A carriage on a linear axis must trip three inductive switches, which look straight down and sense steel at up to 4 mm. Heights are from the carriage's top face, distances along the axis from the robot's centre.

The sensing faces are 10 mm across, 13 mm up and 40 mm from the axis's centreline, at 82, 172 and 594 mm. The first must be at least half covered once the carriage's middle comes in to 179 mm, the second from 269 mm inward, the third from 526 mm outward. The carriage's side lies 37 mm from the centreline, with M3 threads 30 mm either side of its middle, 5 mm down. A bracket under the carriage, its top 10 mm down, reaches out beyond that side. Fixed parts reach 35 mm from the centreline, and clamps farther out come down to 19 mm up. Hands come near it. Three a year.

The switching places set the length. Inward the flag must reach 179 - 82 = 97 mm from the carriage's middle, and 269 - 172 gives the same, so one end serves two switches. Outward it must reach 594 - 526 = 68 mm. Ends at just these lengths would stop under the middles of the faces, and the flange begins 37 mm from the centreline where the faces begin at 35 mm, so 43% of a face would be covered and not half. Each end therefore runs 1 mm farther, to 98 and 69 mm, 167 mm in all; that covers 53%.

It is an angle of 1.5 mm DC01, laser-cut and bent once. Steel gives the switches their full range, and zinc plating keeps rust off. The upright web is 21 mm high. It puts the 12 mm flange 1.5 mm under the sensing faces and 7.5 mm below the clamps. Screwed flat on the carriage's side, the web passes the fixed parts with 2 mm to spare.

The bend stiffens the overhanging ends. Their free corners are rounded to 4 mm because hands come near. Two 3.4 mm holes take the screws.

CAD program (CadQuery, mm):

```python
"""Switch flag. The web lies on z = 0, against the carriage's side; +x points inward from the carriage's middle, and +y is up, from 9.5 below the carriage's top face. The flange that trips the switches stands out at y = FLAG_H."""

import cadquery as cq

BODY_START = 80
SWITCH_X = 10
EYE_AT = 12
CARRIAGE_AHEAD = 29
FLAG_H, FLAG_W, FLAG_T, FLAG_R, FLAG_SCREW_X, FLAG_OUT = 21, 12, 1.5, 4, 30, 68  # the outer switch's face lies FLAG_OUT outward from the carriage's middle where it must trip
FLAG_HOLE = 4.5  # above the flag's lower edge
FLAG_OVER = 1  # each end runs this far past the middle of a switch's face, to cover more than half of it
STROKE = (147, 500)
OVERRUN = 3
FLAG_IN = STROKE[0] + OVERRUN + CARRIAGE_AHEAD - (BODY_START - SWITCH_X + EYE_AT)
CLEAR = {3: 3.4, 4: 4.5, 5: 5.5, 6: 6.6, 8: 9}

flag = (
    cq.Workplane("YZ", origin=(-FLAG_OUT - FLAG_OVER, 0, 0))
    .lineTo(FLAG_H - 2 * FLAG_T, 0)
    .tangentArcPoint((FLAG_H, 2 * FLAG_T), relative=False)
    .lineTo(FLAG_H, FLAG_W)
    .lineTo(FLAG_H - FLAG_T, FLAG_W)
    .lineTo(FLAG_H - FLAG_T, 2 * FLAG_T)
    .tangentArcPoint((FLAG_H - 2 * FLAG_T, FLAG_T), relative=False)
    .lineTo(0, FLAG_T)
    .close()
    .extrude(FLAG_OUT + FLAG_IN + 2 * FLAG_OVER)
    .edges("(|Y and >Z) or (|Z and <Y)")
    .fillet(FLAG_R)
)

screw_holes = (
    cq.Workplane("XY")
    .pushPoints([(x * FLAG_SCREW_X, FLAG_HOLE) for x in (-1, 1)])
    .circle(CLEAR[3] / 2)
    .extrude(FLAG_T)
)

result = flag.cut(screw_holes)
```
